Carrier for the control electronics of an autonomous cart, 2.5 kg in all. Datum: cart centre, x lengthwise.

- Stands on four pillars with M6 threads at x -275 and 62, y ±186.
- Lies between two steel walls with inner faces at y ±200; another tray begins at x 82.
- Units, on M4 screws through 3 mm ears: computer, 162 x 81 pattern about (-30, -115); safety controller, 177 x 62 about (-26, 136); pairs along x for router, 102 apart about (-200, -152), distributor, 122 about (-200, -72), and motor driver, 138 about (-26, 61).
- Circuit board on six M3 standoffs: x -65, 0 and 65, y ±45 about (-198, 115).
- Fifteen leads of 4 to 10 mm come up from below near the centreline.
- Fitted with its units already on; 200 a year.

Everything on this tray is screwed down from above before it goes into the cart, so the threads belong in the tray itself. That sets the thickness: 5 mm of aluminium gives an M4 screw 5 mm of thread, with no nuts to hold underneath. The 2.5 kg it carries would need less.

The plate is 359 x 394 mm, laser-cut from 5052-H32, then drilled and tapped. It clears the side walls by 3 mm each and the next tray by 9 mm. Four 6.6 mm holes drop over the pillars.

The units leave a lane free along the middle. Two windows there, 150 and 140 mm long and 56 mm wide, let the leads rise beside the plugs they serve. A 20 mm bridge between them ties the two halves together. Window corners are rounded to 10 mm.

The model, in build123d:

```python
"""Tray."""

from collections import namedtuple
from build123d import *

FLOOR_Z = 30
CLEAR = {3: 3.4, 4: 4.5, 5: 5.5, 6: 6.6, 8: 9, 10: 11}  # clearance holes, ISO 273
FLOOR_T = 6
FLOOR_TOP = FLOOR_Z + FLOOR_T
PILLAR_L = 170
PILLAR_Y = 186
TRAY_Z = FLOOR_TOP + PILLAR_L
TRAY_X, POWER_TRAY_X, TRAY_Y, TRAY_T, PILLAR_IN = (-286, 73), (82, 316), 197, 5, 11
TRAY_TOP = TRAY_Z + TRAY_T
TRAY_WINDOWS, TRAY_WINDOW_Y = [(-255, -105), (-85, 55)], 28
BOARD_AT = (-198, 115)
BOARD_HOLES = [(x, y) for x in (-65, 0, 65) for y in (-45, 45)]
EAR = 12
Unit = namedtuple("Unit", "length width height screw columns rows plug fins")  # a boxed unit with its plugs on top
COMPUTER = Unit(150, 105, 55, 4, 8, 1, 12, True)
ROUTER = Unit(90, 66, 28, 4, 4, 1, 10, False)
DISTRIBUTOR = Unit(110, 60, 34, 4, 5, 2, 10, False)
SAFETY_UNIT = Unit(165, 86, 45, 4, 11, 2, 11, False)
CONVEYOR_DRIVER = Unit(126, 54, 34, 4, 7, 1, 12, True)
FUSE_BLOCK = Unit(190, 110, 34, 4, 7, 2, 12, False)
CONTACTOR = Unit(80, 44, 56, 4, 4, 1, 12, False)
PRECHARGE = Unit(50, 28, 16, 4, 2, 1, 6, False)
SENSE_FUSE = Unit(48, 22, 26, 4, 2, 1, 8, False)
CONVERTER = Unit(100, 60, 34, 4, 2, 1, 10, True)
COMPUTER_AT, ROUTER_AT, DISTRIBUTOR_AT = Pos(-30, -115, TRAY_TOP), Pos(-200, -152, TRAY_TOP), Pos(-200, -72, TRAY_TOP)
SAFETY_UNIT_AT, CONVEYOR_DRIVER_AT = Pos(-26, 136, TRAY_TOP), Pos(-26, 61, TRAY_TOP)
FUSE_BLOCK_AT = Pos(199, 65, TRAY_TOP)  # from here on, places of the next tray's units
CONTACTORS_AT = [Pos(255, -35, TRAY_TOP), Pos(143, -35, TRAY_TOP), Pos(262, -145, TRAY_TOP)]
PRECHARGE_AT, CONVERTER_AT, SENSE_FUSE_AT = Pos(199, -88, TRAY_TOP), Pos(146, -145, TRAY_TOP), Pos(276, -88, TRAY_TOP)


def grid(dx, dy, x=0, y=0):
    return [(x + i * dx / 2, y + j * dy / 2) for i in (-1, 1) for j in (-1, 1)]


def holes(d, points):
    with Locations(*points):
        Circle(d / 2, mode=Mode.SUBTRACT)


def field(x0, x1, y0, y1, r=0, mode=Mode.ADD):
    with Locations(((x0 + x1) / 2, (y0 + y1) / 2)):
        RectangleRounded(abs(x1 - x0), abs(y1 - y0), r, mode=mode) if r else Rectangle(abs(x1 - x0), abs(y1 - y0), mode=mode)


def window(x0, x1, y0, y1, r=0):
    field(x0, x1, y0, y1, r, Mode.SUBTRACT)


def unit_screws(unit):
    x = unit.length + EAR
    return grid(x, unit.width - 2 * EAR) if unit.width > 80 else [(-x / 2, 0), (x / 2, 0)]


def spots(places, points):
    """Where points of a placed part lie in plan."""
    return [tuple((place * Pos(x, y)).position)[:2] for place in places for x, y in points]


PILLARS = [(x, s * PILLAR_Y) for x0, x1 in (TRAY_X, POWER_TRAY_X) for x in (x0 + PILLAR_IN, x1 - PILLAR_IN) for s in (-1, 1)]  # the first four carry this tray, the others the next one
TRAY_UNITS = [(COMPUTER, COMPUTER_AT), (ROUTER, ROUTER_AT), (DISTRIBUTOR, DISTRIBUTOR_AT), (SAFETY_UNIT, SAFETY_UNIT_AT), (CONVEYOR_DRIVER, CONVEYOR_DRIVER_AT)]
POWER_UNITS = [(FUSE_BLOCK, FUSE_BLOCK_AT), *((CONTACTOR, at) for at in CONTACTORS_AT), (PRECHARGE, PRECHARGE_AT), (CONVERTER, CONVERTER_AT), (SENSE_FUSE, SENSE_FUSE_AT)]
TRAY_UNIT_SCREWS, POWER_UNIT_SCREWS = [[p for unit, at in units for p in spots([at], unit_screws(unit))] for units in (TRAY_UNITS, POWER_UNITS)]
STANDOFFS = spots([Pos(*BOARD_AT)], BOARD_HOLES)

with BuildPart() as tray:
    with BuildSketch():
        field(*TRAY_X, -TRAY_Y, TRAY_Y, 8)
        for x0, x1 in TRAY_WINDOWS:
            window(x0, x1, -TRAY_WINDOW_Y, TRAY_WINDOW_Y, 10)
        holes(CLEAR[6], PILLARS[:4])
        holes(4, TRAY_UNIT_SCREWS)
        holes(3, STANDOFFS)
    extrude(amount=TRAY_T)

result = tray.part
```
